- Covers the wire joints under a network socket against dust and keeps the wires seated. Installers clip it on and off from below, by hand.
- Axes, mm: x forward from the socket's rear end, z up, y from the middle.
- Wire block above it: x 0.2–15.7, 15.2 wide, underside z 8.3.
- In front, the socket's shoulder stands at x 16.0. An opening in it, y ±5.6 from z 2.4 up, leads to the plug.
- Two rows of towers hang from the block at y ±3.15–6.05, x 0.2–14.2, down to z 2.3, with guide lands out to y ±6.5.
- One catch a side, x 6.1–7.2 at its crest: y ±6.9 at z 4.8, sloping back to y ±6.3 at z 5.65.
- Wires cross the rows at x 2.65, 5.65, 9.0 and 12.0, under floors at z 7.7. Insulation is up to 1.0. Beside the cable channel each slot widens to 1.65, out to y ±3.8.
- The cable, 4.8–5.5 across, enters between the rows from the rear.
- V-0 plastic, one million a year, no moving side cores.

ABS V0 is cheap and springy enough for a snap fit. The cap is a trough with 1.0 mm walls and a 1.3 mm floor. It is open at the rear for the cable and closed toward the front by an inner wall, which also stops it on the block at z 8.3.

The walls stand 13.2 mm apart at the rim, just outside the guide lands. That leaves about 0.5 mm beside the towers for cut wire ends. Each wall must spread about 0.3 mm to pass its catch. I expect 25 N to put the cap on and 40 N to pull it off.

A closed window for the catch would need a side core. I run each slot out through the floor instead, so a two-plate mould forms it.

Eight fingers, 1.15 mm square, end 0.9 mm short of the slot floors and hold the wires there. They have 0.25 mm of play on each side, so the cap can be tipped off from one end.

CAD program (FreeCAD, mm):

```python
"""Wire cap."""

import math

import FreeCAD as App
import Part
from FreeCAD import Vector

DRAFT = 0.5
SHUT_OFF = 3  # lean of the edges along which the halves of a mould shut on each other
WALL = 1.0
TRAY_W = 15.2
IDC_PITCH = 3.0
IDC_X = [pair + i * IDC_PITCH for pair in (2.65, 9.0) for i in range(2)]
BLOCK_REAR = 0.2
BAND_Z = 8.3
NOTCH_FROM = 5.9
NOTCH_STEP = 7.4
TOWER_OUT = 6.5
SNAP_X = (NOTCH_FROM + NOTCH_STEP) / 2
SNAP_W = NOTCH_STEP - NOTCH_FROM
SNAP_Z = 5.3
CORE_D = 0.9
SLOT_FLOOR = 7.7
CHANNEL_W = 6.3
CAP_Z, CAP_FLOOR, CAP_RIM, CAP_FRONT = 0.8, 1.3, 8.2, 15.8
FINGER_W = 1.15

floor = CAP_Z + CAP_FLOOR
mid_x = (BLOCK_REAR + CAP_FRONT) / 2
length = CAP_FRONT - BLOCK_REAR


def drafted_block(center, size_x, size_y, height, draft):
    """A block that narrows away from the rectangle around center; negative heights go down."""
    rise = abs(height)
    lean = rise * math.tan(math.radians(draft))
    x, y = size_x / 2, size_y / 2
    x2, y2 = x - lean, y - lean
    block = Part.makeWedge(-x, 0, -y, -y2, -x2, x, rise, y, y2, x2)
    # a wedge narrows along Y, so stand it up
    block.rotate(Vector(0, 0, 0), Vector(1, 0, 0), math.copysign(90, height))
    block.translate(center)
    return block


def cap_room():
    """The channel between the cap's two springy walls."""
    half = TRAY_W / 2 - WALL
    depth = CAP_RIM - floor
    room = drafted_block(Vector(mid_x, 0, CAP_RIM), length + 2, 2 * half, -depth, DRAFT)
    floor_edges = [
        e for e in room.Edges
        if e.BoundBox.ZMax < floor + 0.01 and e.BoundBox.YLength < 0.01
    ]
    room = room.makeFillet(0.3, floor_edges)
    # both ends flare, and bevel the walls' inner edges toward the rim
    lean = depth * math.tan(math.radians(SHUT_OFF))
    side_length = 2 * math.sqrt(2) * half + 2 * lean
    mouths = []
    for x in (BLOCK_REAR - half, CAP_FRONT + half):
        center = Vector(x, 0, CAP_RIM)
        mouth = drafted_block(center, side_length, side_length, -depth, SHUT_OFF)
        mouth.rotate(center, Vector(0, 0, 1), 45)
        mouths.append(mouth)
    return room.multiFuse(mouths)


def slot_backs():
    """Inside the walls, the catch slots widen toward the floor by the shut-off angle."""
    inner = TRAY_W / 2 - WALL
    lean = SNAP_Z * math.tan(math.radians(SHUT_OFF))
    return [
        drafted_block(
            Vector(SNAP_X, side * (TOWER_OUT + inner) / 2, 0),
            SNAP_W + 2 * lean,
            inner - TOWER_OUT + 2 * lean,
            SNAP_Z,
            SHUT_OFF,
        )
        for side in (-1, 1)
    ]


cap = drafted_block(Vector(mid_x, 0, CAP_RIM), length, TRAY_W, CAP_Z - CAP_RIM, DRAFT)
cap = cap.makeFillet(0.35, [e for e in cap.Edges if e.CenterOfMass.z < CAP_RIM - 0.01])
cap = cap.cut(cap_room())

# dust wall toward the socket, which stops the cap on the block
shield = drafted_block(
    Vector(CAP_FRONT - 0.15 - WALL / 2, 0, floor),
    WALL + 0.1,
    2 * (TOWER_OUT - WALL),
    BAND_Z - floor,
    DRAFT,
)
cap = cap.fuse(shield)

# the catch slots run out through the floor
slot_bottom = (SNAP_W + 0.06) / 2
slot_top = slot_bottom - SNAP_Z * math.tan(math.radians(DRAFT))
for side in (-1, 1):
    y = side * (TRAY_W / 2 - WALL - 0.1)
    outline = Part.makePolygon([
        Vector(SNAP_X - slot_bottom, y, 0),
        Vector(SNAP_X + slot_bottom, y, 0),
        Vector(SNAP_X + slot_top, y, SNAP_Z),
        Vector(SNAP_X - slot_top, y, SNAP_Z),
        Vector(SNAP_X - slot_bottom, y, 0),
    ])
    slot = Part.Face(outline).extrude(Vector(0, side * 2 * WALL, 0))
    cap = cap.cut(slot)
for back in slot_backs():
    cap = cap.cut(back)

# a finger keeps each wire on the floor of its slot
fingers = [
    drafted_block(
        Vector(x, side * CHANNEL_W / 2, floor),
        FINGER_W,
        FINGER_W,
        SLOT_FLOOR - CORE_D - floor,
        DRAFT,
    )
    for x in IDC_X
    for side in (-1, 1)
]

result = cap.multiFuse(fingers).removeSplitter()
Part.show(result)
```
